We need the floor of a rover's nose, from which a robot arm hangs; two a year. From the rover's centreline, with y to the rear, the nose's inner skin is at x = ±298 and y = -348, with its front corners cut at 45° by about 77 mm; the hull's wall is at y = -150. Tapped supports above take M4 at x = ±281, y = -250 and -180; at x = ±80 and ±230, y = -167; and at x = ±138, y = -280 and -210, where stays carry the camera mast. The arm's post, 60 × 35 mm, hangs below on four M6 at x = 218 and 258, y = -239 and -219. A radar hanger takes two M5 at x = -11 and 19, y = -281.5. The stretched arm pulls with 160 N and tilts the post with 70 N m. Other units pass close underneath.

The arm's tilting moment decides the thickness. If half of the 70 N m goes each way through a strip 100 mm wide, a 6 mm plate sees 35,000 / (100 × 6² / 6) = 58 MPa, well inside what 6061-T6 bears. The post stands near a corner, 43 mm from the side supports and 62 mm from the rear row, so the load has a short way to go.

A flat plate needs no bends. It is laser-cut to the nose's outline, 0.4 mm smaller all round so that it slips inside the skin.

The twelve M4 holes are countersunk from below, which keeps the underside flush for whatever passes there. The M6 and M5 holes are plain, because those screws come from above, with their heads inside the nose, into threads in post and hanger.

The model, in build123d:

```python
"""Nose floor."""

import math
from build123d import *

def corners_of(half_x, half_y, x=0, y=0):
    return [(x + i * half_x, y + j * half_y) for i in (-1, 1) for j in (-1, 1)]


CLEARANCE = {3: 3.4, 4: 4.5, 5: 5.5, 6: 6.6, 8: 9}
SUNK_HEAD = 2.24  # ISO 10642, times the thread
HALF_W = 300
NOSE_Y = -350
NOSE_CHAMFER = 78
WALL_Y = -150
SKIN = 2
BEND_R = 3
INSIDE_X = HALF_W - SKIN
FLOOR_T = 6
RAIL_LINE = 17
RAIL_X = INSIDE_X - RAIL_LINE
CROSS_STATIONS = (-230, -80, 80, 230)
CLEAT_STATIONS = (-35, 35)
CHIN_CLEAT_Y = -215
STAY_X = 138
STAY_Y = -245
STAY_STATIONS = (-35, 35)
STAY_BOLTS = [(x, STAY_Y + y) for x in (-STAY_X, STAY_X) for y in STAY_STATIONS]
FLOOR_SCREWS = [(x, CHIN_CLEAT_Y + y) for x in (-RAIL_X, RAIL_X) for y in CLEAT_STATIONS] + [(x, WALL_Y - RAIL_LINE) for x in CROSS_STATIONS]
RADAR = (185, 75, 70)
RADAR_AT = (-38, -238, 365)
HANGER = (60, 12, 120)
HANGER_X = 4
HANGER_Y = RADAR_AT[1] - (RADAR[1] + HANGER[1]) / 2
HANGER_BOLTS = (-15, 15)
SHOULDER_AT = (131, -333, 386)
YAW_OFFSET = 107
YAW_SEAT_Z = 350
CASE_L = 63
YAW_AT = (SHOULDER_AT[0] + YAW_OFFSET, SHOULDER_AT[1] + CASE_L / 2, YAW_SEAT_Z)
POST = (60, 35)
POST_Y = 55
POST_TOP_BOLTS = corners_of(20, 10)
CUT = Mode.SUBTRACT


def top(spots, z):
    return [Pos(x, y, z) for x, y in spots]


def under(spots, z):
    return [Pos(x, y, z) * Rot(180, 0, 0) for x, y in spots]


def turned(*corners, mode=Mode.ADD):
    """Revolves a half section about z. A corner is (radius, z), or (radius, z, chamfer)."""
    points = []
    for k, (r, z, *lead) in enumerate(corners):
        neighbours = (corners[k - 1], corners[(k + 1) % len(corners)])
        points += [tuple(Vector(r, z) + Vector(n[0] - r, n[1] - z).normalized() * lead[0])[:2] for n in neighbours] if lead else [(r, z)]
    with BuildSketch(Plane.XZ) as section:
        Polygon(*points, align=None)
    revolve(section.sketch, Axis.Z, mode=mode)


def outline(*corners, plane=Plane.XY):
    """A sketch through corners (x, y), or (x, y, radius)."""
    with BuildSketch(plane) as sketch:
        Polygon(*[c[:2] for c in corners], align=None)
        for x, y, radius in (c for c in corners if len(c) == 3):
            fillet(sketch.vertices().sort_by_distance((x, y, 0))[0], radius)
    return sketch.sketch


def sink(places, *section):
    with BuildPart() as cutter:
        turned((0, 0), *section)
    with Locations(*places):
        add(cutter.part, mode=CUT)


def drilled(places, d, depth):
    sink(places, (d / 2, 0), (d / 2, -depth), (0, -depth))


def cleared(places, size, depth):
    drilled(places, CLEARANCE[size], depth)


def countersunk(places, size, depth):
    r, big = CLEARANCE[size] / 2, SUNK_HEAD * size / 2
    sink(places, (big, 0), (r, r - big), (r, -depth), (0, -depth))


def nose_plan(inset, rear, z=0):
    half, front = HALF_W - inset, NOSE_Y + inset
    corner, radius = NOSE_CHAMFER - inset * (2 - math.sqrt(2)), BEND_R + SKIN - inset
    return outline((half, rear), (-half, rear), (-half, front + corner, radius), (corner - half, front, radius), (half - corner, front, radius), (half, front + corner, radius),
                   plane=Plane.XY.offset(z))


def post_bolts():
    return [(YAW_AT[0] + x, YAW_AT[1] + POST_Y + POST[1] / 2 + y) for x, y in POST_TOP_BOLTS]


def hanger_bolts():
    return [(HANGER_X + x, HANGER_Y) for x in HANGER_BOLTS]


with BuildPart() as floor:
    extrude(nose_plan(SKIN + 0.4, WALL_Y - 0.4), FLOOR_T)
    countersunk(under(FLOOR_SCREWS + STAY_BOLTS, 0), 4, FLOOR_T)
    cleared(top(post_bolts(), FLOOR_T), 6, FLOOR_T)
    cleared(top(hanger_bolts(), FLOOR_T), 5, FLOOR_T)

result = floor.part
```
